At each end of a 10 kV coil the wire stops short of the paper cylinder on which it is wound. The space left has to be filled, so that the end turns cannot slide and stay away from earthed parts. The origin is the coil's axis.

- Cylinder 410 mm high, wire 370 mm, centred.
- The cylinder's outside is two half rounds of 115.9 mm radius, centred at x = ±18 mm. On the -x side it bulges over a bar: flat at x = -139.9 mm, with 13.9 mm corner arcs about (-126, ±13), joined by tangents.
- The wire is built up 11.5 mm thick; spacer sticks bear on its outside and run on past the end.
- The coil's start, a sleeved lead about 5 mm thick, leaves upward at (138.7, -15.9).
- Hot oil, and axial thrust in a short circuit.
- 3,600 a year.

Paper strip, wound straight onto the cylinder, follows the bulge without a shaped former and bonds to what lies beneath. It insulates in oil, and when wound tight it bears the end turns' thrust.

The ring is 20 mm high, half the difference between cylinder and wire. It is built up to the wire's own thickness, from 116 to 127.5 mm radius, so the spacer sticks lie straight over wire and ring alike.

A 7 mm hole, drilled through the full height, lets the start out in the middle of the build. It passes the 5 mm lead easily and leaves about 2.2 mm of paper on either side. Every ring gets the hole, though only the upper one of each coil uses it, so there is one part to make and no wrong one to fit.

CAD program (CadQuery, mm):

```python
"""Inner edge ring. Paper strip, built up to the layers' thickness; the coil's start is threaded through it."""

from math import acos, atan2, cos, degrees, hypot, radians, sin
import cadquery as cq

OVAL = 36  # limbs and coils are two half rounds, so far apart; radii count from their centres
COIL_H = 410
HV_H = 370
LV_R = (83, 104)
HV_INNER_R = (116, 127.5)
STICK_STEP = 15  # degrees; a taut turn sinks less than 0.8 between two sticks
START_ANGLE, START_HOLE = -STICK_STEP / 2, 7
BAR_W = 30
BAR_T = 6
BAR_EDGE = 2
EDGE_RING_H = (COIL_H - HV_H) / 2
BAR_CORNER = (LV_R[1] + BAR_T - BAR_EDGE, BAR_W / 2 - BAR_EDGE)  # centre of the finish bar's round edge
BULGE_ANGLE = degrees(atan2(BAR_CORNER[1], BAR_CORNER[0]) + acos((LV_R[1] - BAR_EDGE) / hypot(*BAR_CORNER)))


def on_arc(centre, radius, angle):
    return (centre[0] + radius * cos(radians(angle)), centre[1] + radius * sin(radians(angle)))


def bulged(radius):
    """The outline of a turn outside the LV coil: it keeps as far from the finish bar as from the foil."""
    front = (OVAL / 2, 0)
    back = (-OVAL / 2, 0)
    corner = (-OVAL / 2 - BAR_CORNER[0], BAR_CORNER[1])
    corner_r = radius - LV_R[1] + BAR_EDGE
    bulge = 180 - BULGE_ANGLE
    return (
        cq.Workplane("XY")
        .moveTo(*on_arc(front, radius, 0))
        .threePointArc(on_arc(front, radius, 45), on_arc(front, radius, 90))
        .lineTo(*on_arc(back, radius, 90))
        .threePointArc(on_arc(back, radius, (90 + bulge) / 2), on_arc(back, radius, bulge))
        .lineTo(*on_arc(corner, corner_r, bulge))
        .threePointArc(on_arc(corner, corner_r, (bulge + 180) / 2), on_arc(corner, corner_r, 180))
        .lineTo(corner[0] - corner_r, 0)
        .mirrorX()
    )


def winding(turn, radii, height):
    inside, outside = (turn(radius).extrude(height) for radius in radii)
    return outside.cut(inside)


COIL_START = on_arc((OVAL / 2, 0), sum(HV_INNER_R) / 2, START_ANGLE)

start_hole = cq.Workplane("XY").center(*COIL_START).circle(START_HOLE / 2).extrude(EDGE_RING_H)

result = winding(bulged, HV_INNER_R, EDGE_RING_H).cut(start_hole)
```
